On a turning camera head, one upright holds two cameras and the right end of a cross-piece. From the turning axis on top of the base plate (x forward, y left), the backs of the 29 mm square cameras sit at (-35, -136, 124) and (24, -80, 46), looking 65 and 33 degrees to the right. Each has M3 threads 10 mm either side of its centre. The cross-piece rests at height 163 and is screwed and located around (-30, -146). The plate offers M4 threads at (-62, -152) and (20, -143). A cover's underside is 77 mm above the plate near the lower camera. Aim must return after dismantling. Light splash; five a year.

Two cameras at different angles and heights would need several set-ups on a mill. Printed in PA12 powder, the upright is one piece with both pockets already aimed, and five a year justify no mould.

Each pocket is 29.6 mm square, with a 4 mm wall behind for two M3 screws and a 9 mm lead hole. Below the upper camera the column is hollowed from the inside, leaving 8 mm of wall. The lower hood stops at 72 mm, 5 below the cover.

A 6 mm foot takes the M4 screws. Screws alone would let the aim shift, so two 3 mm dowels place the foot, and their holes are reamed together with the base plate. On top, a third dowel sits between two holes for M3 heat-set inserts, so that the cross-piece also returns to its place.

The part in CadQuery (millimetres):

```python
"""Right post."""

import math
import cadquery as cq

UP, DOWN = 1, -1
SIDES = (-1, 1)  # right, left
CLEAR = {2.5: 2.9, 3: 3.4, 4: 4.5, 5: 5.5, 6: 6.6, 8: 9, 10: 10.5}  # ISO 273 clearance holes
BRIDGE_H = 85
BRIDGE_T = 8
FAN_X, FAN_NEAR, FAN_WIDE = -98, 33, 65  # the outer cameras look away from one upright line
CAMERA_R = 146
SIDE_CAMERA_R = 150
CAMERA_BODY = 29
CAMERA_L = 32
CAMERA_SCREW = 10
LOW_Z = 46
MIDDLE_Z = 124
HOOD_W = 44
HOOD_DEPTH = 24
POST_H, POST_FOOT_T, POST_SCREWS = 163, 6, ((-62, 152), (20, 143))
BROW_SCREW = 13
HEAD_DOWEL, DOWEL_OUT = (3, 8), 3  # two dowels place each printed piece of the head, so that the cameras keep their calibration
POST_DOWELS = ((-46, 160), (30, 104))


def outline(*corners):
    """A flat sketch through (x, y) or (x, y, corner radius)."""
    points = [c[:2] for c in corners]
    sketch = cq.Sketch().polygon(points + points[:1])
    for corner in corners:
        if len(corner) > 2:
            x, y, r = corner
            sketch = sketch.reset().vertices(cq.NearestToPointSelector((x, y, 0))).fillet(r)
    return sketch.reset()


def slab(plane, sketch, height):
    return cq.Workplane(plane).placeSketch(sketch).extrude(height)


def bores(points, z, way, d, depth):
    """Upright drills that start at z."""
    return cq.Workplane("XY", origin=(0, 0, z)).pushPoints(points).circle(d / 2).extrude(way * depth)


def dowel_hole(point, z, way, d, depth):
    """Blind reamed hole, with the drill's point below it."""
    core = d / 2 - 0.1
    profile = [(0, 0), (d / 2, 0), (d / 2, depth), (core, depth), (core, depth + 1), (0, depth + 1 + 0.6 * core)]
    return (
        cq.Workplane("XZ", origin=(point[0], point[1], z))
        .polyline([(r, way * h) for r, h in profile])
        .close()
        .revolve(360, (0, 0, 0), (0, 1, 0))
    )


def gaze(turn, radius, z):
    """A place on a ray of the fan: z looks outward, y is up."""
    c, s = math.cos(math.radians(turn)), math.sin(math.radians(turn))
    return cq.Plane(origin=(FAN_X + radius * c, radius * s, z), xDir=(-s, c, 0), normal=(c, s, 0))


def fan(turn, radius, aside=0):
    point = gaze(turn, radius, 0).toWorldCoords((aside, 0, 0))
    return point.x, point.y


def camera_seat(back, wall=4):
    """The pocket for a camera whose back lies on the plane, with two screws and a cable way through the wall behind."""
    side = CAMERA_BODY + 0.6
    pocket = cq.Workplane(back).rect(side, side).extrude(CAMERA_L + 4)
    screws = (
        cq.Workplane(back)
        .workplane(offset=-wall)
        .pushPoints([(s * CAMERA_SCREW, 0) for s in SIDES])
        .circle(CLEAR[3] / 2)
        .extrude(wall)
    )
    cable = cq.Workplane(back).workplane(offset=-wall).circle(9 / 2).extrude(wall)
    return pocket, screws, cable


def make_left_post():
    """Carries a side camera, a lower camera and one end of the brow."""
    half, inner, outer = HOOD_W / 2, SIDE_CAMERA_R - 4, SIDE_CAMERA_R + HOOD_DEPTH + 2
    post = [fan(FAN_WIDE, inner, -half), (*fan(FAN_WIDE, outer, -half), 3), (*fan(FAN_WIDE, outer, half), 3), (*fan(FAN_WIDE, inner, half), 3)]
    back, front = CAMERA_R - 4, CAMERA_R + HOOD_DEPTH
    hood = [(*fan(FAN_NEAR, back, -half), 2), (*fan(FAN_NEAR, front, -half), 3), (*fan(FAN_NEAR, front, half), 3), (4, 130, 10),
            fan(FAN_WIDE, outer - 8, -half + 2), fan(FAN_WIDE, inner + 1, -half + 2), fan(FAN_NEAR, back, half)]
    foot = [(-74, 136, 4), (-70, 164, 6), (-40, 177, 6), (32, 154, 6), (54, 108, 4), (14, 98)]
    part = (
        slab("XY", outline(*post), POST_H)
        .union(slab("XY", outline(*hood), BRIDGE_H - BRIDGE_T - 5))
        .union(slab("XY", outline(*foot), POST_FOOT_T))
    )
    for seat in (gaze(FAN_WIDE, SIDE_CAMERA_R, MIDDLE_Z), gaze(FAN_NEAR, CAMERA_R, LOW_Z)):
        for tool in camera_seat(seat):
            part = part.cut(tool)
    top = MIDDLE_Z - 22
    hollow = outline((-14, 14, 4), (14, 14, 4), (14, top, 4), (-14, top, 4))
    part = part.cut(slab(gaze(FAN_WIDE, inner, 0), hollow, 22))  # hollow toward the middle
    part = part.cut(bores(POST_SCREWS, 0, UP, CLEAR[4], POST_FOOT_T))
    part = part.cut(bores([fan(FAN_WIDE, BROW_SCREW_R, s * BROW_SCREW) for s in SIDES], POST_H, DOWN, 4, 7))
    part = part.cut(dowel_hole(fan(FAN_WIDE, BROW_SCREW_R), POST_H, DOWN, HEAD_DOWEL[0], HEAD_DOWEL[1] - DOWEL_OUT))
    for point in POST_DOWELS:
        part = part.cut(dowel_hole(point, 0, UP, HEAD_DOWEL[0], DOWEL_OUT + 1))
    return part


def make_right_post():
    return make_left_post().mirror("XZ")


BROW_SCREW_R = SIDE_CAMERA_R + 11

result = make_right_post()
```
